- Grip of a toy saw that hangs in a rack; one per bench, 20,000 a year.
- Datum: the corner where the blade's straight back crosses the rack's top face; x along the blade's width, y up.
- The blade is 5 mm thick, in the grip's middle plane, and fixed for good. Its upper end is 49 mm long and 11 mm high, rising to 15 mm over the first 32 mm.
- The rack is 30 mm deep. Its slot is 6 mm wide, from x = -0.75 to 39.25, and the grip rests across it.
- Other pieces stand at x = -39 and x = 73.
- A child's four fingers must go through or round it.
- Load: 20 N sideways at the blade's tip, 144 mm below the rack, so 2.9 N m at the joint.

Four small fingers need a closed loop, so I give it a window of 45 x 23 mm with 10 mm corners. The bar above is about 13 mm deep, and the loop's ends are only 6 mm wide. In solid wood one of these parts would have its grain running across it and snap, so the grip is plywood.

At 18 mm thick it fills the hand, rests on both sides of the 6 mm slot and leaves cheeks of 6.4 mm beside the blade. The blade is glued in a 5.1 mm slit that follows its upper end, 15 mm deep at the back. That depth resists the 2.9 N m; it leaves about 4.6 mm of wood below the window, so the joint should be pulled to failure before release.

The underside is flat, so the saw hangs square. The outline is routed, the slit sawn with a round end of 25 mm radius, and the edges rounded 2 mm. Then it is tumbled and painted.

The part in CadQuery (millimetres):

```python
"""Saw handle."""

import cadquery as cq

ROUND = 2
GLUE = 0.1  # the slit is this much wider than the blade is thick
SAW_GRIP_T = 18
SAW_T = 5
SAW_HEEL = 49
SAW_HEEL_H = 11
TANG_L, TANG_H, SLIT_R = 32, 15, 25  # the tang reaches deeper than the heel, in a sawn slit
SAW_GRIP = [(0, 0, 6), (0, 54, 10), (59, 61, 18), (56, 19, 15), (39, 0, 6)]  # x, y, corner radius
WINDOW_L, WINDOW_H, WINDOW_R, WINDOW_AT, WINDOW_TURN = 45, 23, 10, (28.5, 32), 4

grip = (
    cq.Workplane("XY")
    .polyline([(x, y) for x, y, _ in SAW_GRIP])
    .close()
    .extrude(SAW_GRIP_T / 2, both=True)
)
for x, y, r in SAW_GRIP:
    grip = grip.edges(cq.selectors.NearestToPointSelector((x, y, 0))).fillet(r)

window = (
    cq.Workplane("XY")
    .box(WINDOW_L, WINDOW_H, SAW_GRIP_T)
    .edges("|Z")
    .fillet(WINDOW_R)
    .rotate((0, 0, 0), (0, 0, 1), WINDOW_TURN)
    .translate((*WINDOW_AT, 0))
)
grip = grip.cut(window).faces("|Z").edges().fillet(ROUND)

# slit for the blade's heel and tang
tang = (
    cq.Workplane("XY")
    .center(0, TANG_H - SLIT_R)
    .slot2D(2 * TANG_L + 2 * SLIT_R, 2 * SLIT_R)
    .extrude((SAW_T + GLUE) / 2, both=True)
)
slit = (
    cq.Workplane("XY")
    .box(2 * SAW_HEEL, SAW_HEEL_H, SAW_T + GLUE, centered=(False, False, True))
    .union(tang)
)

result = grip.cut(slit)
```
